This short shaft fixes a gear sector to the central block of a robot wrist, so that the hand can roll about it. The block's seat is the datum: it has a 6 mm pilot bore, four M2 threads on a 10 mm square and two 2 mm pin holes 6.8 mm either side of the axis, inside a recess of 18.6 mm; further out come two bearings of 8 mm bore between 11.8 and 28.2 mm, in a gearbox that reaches from 9.5 to 30.5 mm, and between them the sector's hub, centred at 20 mm and held by a 3 mm cross pin turned 9° anticlockwise, seen from the gearbox, from square to the line of the two pin holes. The sector can load it with 17 N m, and two are needed a year.

Torsion at the cross pin decides the material. An 8 mm journal with a 3 mm hole keeps about 68 mm³ of torsional section, so 17 N m makes 250 MPa in shear. 6061-T6 aluminium would yield at about 160, and 7075-T6 at about 290, which leaves only a sixth in hand; 42CrMo4 bar, bought at 30 HRC, bears some 430 and needs no heat treatment after turning.

The journal runs from 8.5 to 30.5 mm and carries both bearings and the sector. Behind it a 10 mm collar stiffens the root. It ends 1 mm short of the gearbox, and the M2 screw heads just clear it, by 0.17 mm.

The flange is 18 mm across and 2 mm thick, with holes for four screws and two pins; the pins carry the torque at 1250 N each. A 5.98 mm pilot, 3.5 mm long, is turned with the journal in one collet, so the journal runs true to the block's bore.

The part in CadQuery (millimetres):

```python
"""Long roll stub."""

import cadquery as cq

SIDES = (-1, 1)
LEAD_IN = 0.3
CROSS_PIN = 2
CLEAR = {1.6: 1.8, 2: 2.2, 2.5: 2.7, 3: 3.4}
AXLE = 8
AXLE_COLLAR = 10
WRIST_TEETH = 40
PLATE_T = 5
CHEEK_INNER = 5.5
WRIST_PIN = 3
ROLL_SECTOR_TURN = -360 / WRIST_TEETH  # one tooth toward the back of the hand
CROSS_LEFT = -15
STUB_FLANGE_D = 18
STUB_FLANGE_T = 2
STUB_RECESS = 2.5
STUB_PILOT, STUB_PILOT_LENGTH, PILOT_PLAY = 6, 3.5, 0.02
STUB_SCREWS = [(a * 5, b * 5) for a in SIDES for b in SIDES]
STUB_DOWELS = [(s * 6.8, 0) for s in SIDES]
ROLL_BOX_X = -32.5

STUB_SEAT = CROSS_LEFT + STUB_RECESS
STUB_PIN_Z = STUB_SEAT - ROLL_BOX_X
COLLAR = STUB_PIN_Z - CHEEK_INNER - PLATE_T - 1
TIP = STUB_PIN_Z + CHEEK_INNER + PLATE_T

# From the tip back to the flange's rim: (diameter, z)
STUB_PROFILE = [
    (AXLE - 2 * LEAD_IN, TIP),
    (AXLE, TIP - LEAD_IN),
    (AXLE, COLLAR),
    (AXLE_COLLAR, COLLAR),
    (AXLE_COLLAR, STUB_FLANGE_T),
    (STUB_FLANGE_D, STUB_FLANGE_T),
]
STUB_FOOT = [
    (STUB_FLANGE_D, 0),
    (STUB_PILOT - PILOT_PLAY, 0),
    (STUB_PILOT - PILOT_PLAY, LEAD_IN - STUB_PILOT_LENGTH),
    (STUB_PILOT - PILOT_PLAY - 2 * LEAD_IN, -STUB_PILOT_LENGTH),
]

profile = [(0, TIP), *STUB_PROFILE, *STUB_FOOT, (0, -STUB_PILOT_LENGTH)]
stub = (
    cq.Workplane("XZ")
    .polyline([(d / 2, z) for d, z in profile])
    .close()
    .revolve(360, (0, 0, 0), (0, 1, 0))
)

screws = cq.Workplane("XY").pushPoints(STUB_SCREWS).circle(CLEAR[2] / 2).extrude(STUB_FLANGE_T)
dowels = cq.Workplane("XY").pushPoints(STUB_DOWELS).circle(CROSS_PIN / 2).extrude(STUB_FLANGE_T)
pin = (
    cq.Workplane("XZ", origin=(0, 0, STUB_PIN_Z))
    .circle(WRIST_PIN / 2)
    .extrude(AXLE / 2, both=True)
    .rotate((0, 0, 0), (0, 0, 1), -ROLL_SECTOR_TURN)
)

result = stub.cut(screws).cut(pin).cut(dowels)
```
